A pivot pin must not turn in its fork, or it would wear the fork's holes instead of the bushes. This part locks the pin and closes one of its ends.

Datum: the pin's axis, at the fork's outer face.
- The 25 mm pin goes on beyond the face for 4.5 mm with two flats, 18 mm apart. An M16 stud follows.
- An M16 lock nut, 24 mm across flats, clamps the part against the fork.
- A 5 mm spring peg stands 20 mm from the axis and 5 mm out of the face, in line with the direction across the flats.
- At the pin's other end sits a round cap of 50 mm.
- Friction tries to turn the pin with up to 56 N m.
- Mud and water.
- 720 a year.

The part is a 50 mm disc with two openings: one grips the pin's flats, the other the peg.

It is 5 mm thick, just more than the 4.5 mm flats, so the nut clamps the disc and not the pin's shoulder. The middle opening is 18.2 mm across the flats, which leaves 0.1 mm on each side, and the nut still bears on the steel beside it.

The peg's slot is 5.2 mm wide and open to the rim. The peg measures 5 mm only in its hole: the half that stands out springs open toward its free 5.4 to 5.6 mm. So the disc does not drop on, but is tapped down over the peg's bevelled end, and the slot squeezes the peg. Only its width has to fit, so the peg's distance from the axis needs no close tolerance. At 20 mm, 56 N m puts 2.8 kN on the peg, or 2,800 / (5 × 5) = 112 MPa on the slot's flank. S355 takes that, with 7.8 mm of steel between slot and flats.

Laser cutting gives both openings in one pass. Tumbling removes the burrs, and zinc keeps rust out of the fit.

The part in OpenSCAD (millimetres):

```openscad
// Pin keeper.

$fn = 96;

PIN_D = 25;
CAP_D = 50;
CAP_T = 5;
PIN_FLATS = 18;
PEG_D = 5;
PEG_R = 20;
KEEPER_PLAY = 0.2;

module flats() {
    intersection() {
        circle(PIN_D / 2 + KEEPER_PLAY);
        square([PIN_FLATS + KEEPER_PLAY, CAP_D], center = true);
    }
}

// length is measured between the centres of the round ends
module slot(length, width) {
    hull()
        for (x = [-length / 2, length / 2])
            translate([x, 0])
                circle(d = width);
}

module keeper() {
    linear_extrude(CAP_T)
        difference() {
            circle(CAP_D / 2);
            flats();
            translate([CAP_D / 2, 0])
                slot(CAP_D - 2 * PEG_R + 1, PEG_D + KEEPER_PLAY);
        }
}

keeper();
```
